Shelves of up to 500 kg rest on this turning top of a warehouse robot, which sits on a ring 312 mm across with eight M8 threads on a 288 mm circle and carries a glued rubber pad. A camera on the turning axis must see a label under the shelf, a steel marker screw, M10, by which a switch below finds the zero position, belongs at 178 mm radius in line with the ring's thread that then lies 67.5° clockwise from the robot's front, seen from above, and the robot, 163 kg, is hoisted by four M10 eye bolts inside the ring's 200 mm bore. Cover screws at 307 mm radius, with heads 7.6 mm across, must stay in reach, and at the zero position a battery whose near face is 250 mm ahead of the axis lifts out; total mass is tight, and 1,500 are needed a year.

I want the widest rest for the shelf that its surroundings allow. The cover screws limit the radius to about 303 mm, so the plate is 600 mm across. Two flats, 490 mm apart, let the battery past with 5 mm to spare.

One 10 mm plate of 6061-T6 weighs 6.8 kg, where steel would weigh 19.8. If half the load, 2.45 kN, sits on the rim, 144 mm outside the ring, a 400 mm wide strip sags about 1 mm and sees 53 MPa.

The plate is laser-cut. The eight ring screws are countersunk so that no head stands up against the shelf. An 80 mm hole in the middle serves the camera. The eye bolts' threads go right through, on a 184 mm circle, so the bolts' tips end in the ring's open bore. The marker's thread goes through as well.

CAD program (FreeCAD, mm):

```python
"""Deck. One plate, smooth underneath; the marker screw is the only steel that passes over the switch that finds the zero position."""

import math
import FreeCAD as App
import Part
from FreeCAD import Vector


def polar(radius, angle):
    return radius * math.cos(math.radians(angle)), radius * math.sin(math.radians(angle))


def bolt_circle(diameter, count, start=0):
    return [polar(diameter / 2, start + 360 * k / count) for k in range(count)]


CLEAR = {3: 3.4, 4: 4.5, 5: 5.5, 6: 6.6, 8: 9, 10: 11}
SUNK_HEAD = 2.24  # ISO 10642: head over thread
DECK_SCREWS = bolt_circle(288, 8, 22.5)
DECK_D = 600
DECK_HOLE = 80
DECK_T = 10
DECK_FLATS = 490  # with the deck at zero, the battery lifts out past the front flat
EYE_THREADS = bolt_circle(184, 4, 45)
ZERO_ANGLE = 22.5
ZERO_AT = polar(178, ZERO_ANGLE)


def rod(diameter, z0, z1, points=((0, 0),)):
    """Round bosses from z0 to z1."""
    return [Part.makeCylinder(diameter / 2, z1 - z0, Vector(x, y, z0)) for x, y in points]


def countersink(size, z, points):
    """Through holes with a 90 degree countersink, its wide end at z."""
    radius = CLEAR[size] / 2
    head = SUNK_HEAD * size / 2
    sink = head - radius
    tools = []
    for x, y in points:
        hole = Part.makeCylinder(radius, DECK_T, Vector(x, y, z - DECK_T))
        cone = Part.makeCone(radius, head, sink, Vector(x, y, z - sink))
        tools.append(hole.fuse(cone))
    return tools


def deck_disc(thickness):
    r = DECK_D / 2
    y = DECK_FLATS / 2
    x = math.sqrt(r**2 - y**2)
    outline = Part.Wire([
        Part.Arc(Vector(x, -y, 0), Vector(r, 0, 0), Vector(x, y, 0)).toShape(),
        Part.LineSegment(Vector(x, y, 0), Vector(-x, y, 0)).toShape(),
        Part.Arc(Vector(-x, y, 0), Vector(-r, 0, 0), Vector(-x, -y, 0)).toShape(),
        Part.LineSegment(Vector(-x, -y, 0), Vector(x, -y, 0)).toShape(),
    ])
    disc = Part.Face(outline).extrude(Vector(0, 0, thickness))
    return disc.cut(rod(DECK_HOLE, 0, thickness))


deck = deck_disc(DECK_T)
deck = deck.cut(countersink(8, DECK_T, DECK_SCREWS))
deck = deck.cut(rod(10, 0, DECK_T, EYE_THREADS + [ZERO_AT]))

result = deck.removeSplitter()
Part.show(result)
```
